Each arm of a drum clamp hangs on two slide bars, and this block joins one bar to the arm's cross-piece, the carrier. 1,200 a year, all joints welded.

Datum: bar centreline, at the carrier's outer edge and underside. Depths run down from the underside, lengths inward.

- Carrier: covers the first 133 mm of length.
- Bar flange: 35 mm wide with 3 mm corners, from 11 to 48 mm deep, starting at 48 mm and running on inward.
- The bar's lower part starts at 5 mm; its top is 51 mm deep.
- Fixed beam: 60 mm deep.
- A neighbouring bar slides past, its side 64.5 mm from the centreline.
- On the other side there may be a fixed cylinder cover, rounded to a 48 mm radius about a line 100 mm from the centreline and 73 mm deep.
- Past the carrier, a stop plate may lie on the flange's top, so nothing may stand higher there.
- Load: 7.1 kN·m bending the bar up and down.

Butting the bar against a block would put the whole 7.1 kN·m through one weld across the bar's end. I let the flange run into a groove instead and weld it along both sides, above and below.

The block is S355, cut from plate and milled. It is 112 mm wide, 8.5 mm clear of the passing bar, and 50 mm thick, 10 mm above the beam. Its lower edges are rounded to 3 mm, which keeps them 2.7 mm off the cylinder cover. The groove is 35.4 mm wide and 39 mm deep, which leaves 11 mm of steel under the carrier. It starts at 30 mm, so its 11 mm corner radii stay clear of the flange's square end.

Past the carrier only two cheeks go on, level with the flange's top. They run another 125 mm and curve in until they are under 5 mm thick, so the stiffness falls off gradually towards the bare bar.

Bevels of 9 mm round the carrier's seat and 4 mm along the cheeks' upper edges take flush welds.

The model, in CadQuery:

```python
"""Root block. A saddle, welded above and below along both sides of the bar's flange: 90 MPa in 4 mm throats at full grip.

z = 0 is the block's underside, 50 mm below the carrier's, and z runs upward; y runs inward from the carrier's outer edge."""

import cadquery as cq

flange_w = 35
root_z, bar_top = 146, 185
carrier_w = 133
root_w, root_t, flare_l, root_r, root_edge_r = 112, 50, 195, 4, 3
cheek_l = 125  # the flare ends where it is still thick enough to weld
root_l = carrier_w + cheek_l
root_groove_at, root_groove_r, root_fit = 30, 11, 0.2  # the bar's flange runs on unbroken in this groove
weld_bevel = 9
cheek_bevel = 4
cheek_bevel_at = 10
SIDES = (-1, 1)


def wedge(size, length):
    """A weld's section, drawn along x; its legs run along +y and +z."""
    return cq.Workplane("YZ").polyline([(0, 0), (size, 0), (0, size)]).close().extrude(length / 2, both=True)


def root_blank():
    flare_end = carrier_w + flare_l
    flare_in = (root_w - flange_w) / 2
    flare_r = (flare_in**2 + flare_l**2) / (2 * flare_in)
    flares = (
        cq.Workplane("XY")
        .pushPoints([(s * (flange_w / 2 + flare_r), flare_end) for s in SIDES])
        .circle(flare_r)
        .extrude(root_t)
    )
    return (
        cq.Workplane("XY")
        .box(root_w, root_l, root_t, centered=(True, False, False))
        .edges("|Z and <Y")
        .fillet(root_r)
        .cut(flares)
    )


def root_bevels():
    """The weld grooves round the face that carries the carrier."""
    room = cq.Workplane("XY")
    for turn, half in zip((0, 90, 180, 270), (carrier_w / 2, root_w / 2) * 2):
        room = room.add(
            wedge(weld_bevel, root_w + carrier_w - 2 * half)
            .rotate((0, 0, 0), (1, 0, 0), 180)
            .translate((0, half, 0))
            .rotate((0, 0, 0), (0, 0, 1), turn)
            .translate((0, carrier_w / 2, root_t))
        )
    return room.vals()


cheek_x, cheek_top = flange_w / 2 + root_fit, bar_top - root_z
cheek_weld_l = cheek_l - cheek_bevel_at

block = root_blank().faces("<Z").edges().fillet(root_edge_r)
block = block.cut(
    cq.Workplane("XY", origin=(0, carrier_w, cheek_top)).box(root_w, flare_l, root_t, centered=(True, False, False))
)
block = block.cut(
    cq.Workplane("XY", origin=(0, root_groove_at, 0))
    .box(2 * cheek_x, root_l, cheek_top, centered=(True, False, False))
    .edges("|Z and <Y")
    .fillet(root_groove_r)
)
for bevel in root_bevels():
    block = block.cut(cq.Workplane(obj=bevel))
for s in SIDES:
    block = block.cut(
        wedge(cheek_bevel, cheek_weld_l)
        .rotate((0, 0, 0), (1, 0, 0), 180)
        .rotate((0, 0, 0), (0, 0, 1), 90 * s)
        .translate((s * cheek_x, root_l - cheek_weld_l / 2, cheek_top))
    )
for s in SIDES:
    cone_h = cheek_bevel + 1
    tip = cq.Vector(s * (cheek_x - 1), carrier_w + cheek_bevel_at, cheek_top - cone_h)
    block = block.cut(cq.Workplane(obj=cq.Solid.makeCone(0, cone_h, cone_h, tip, cq.Vector(0, 0, 1))))

result = block
```
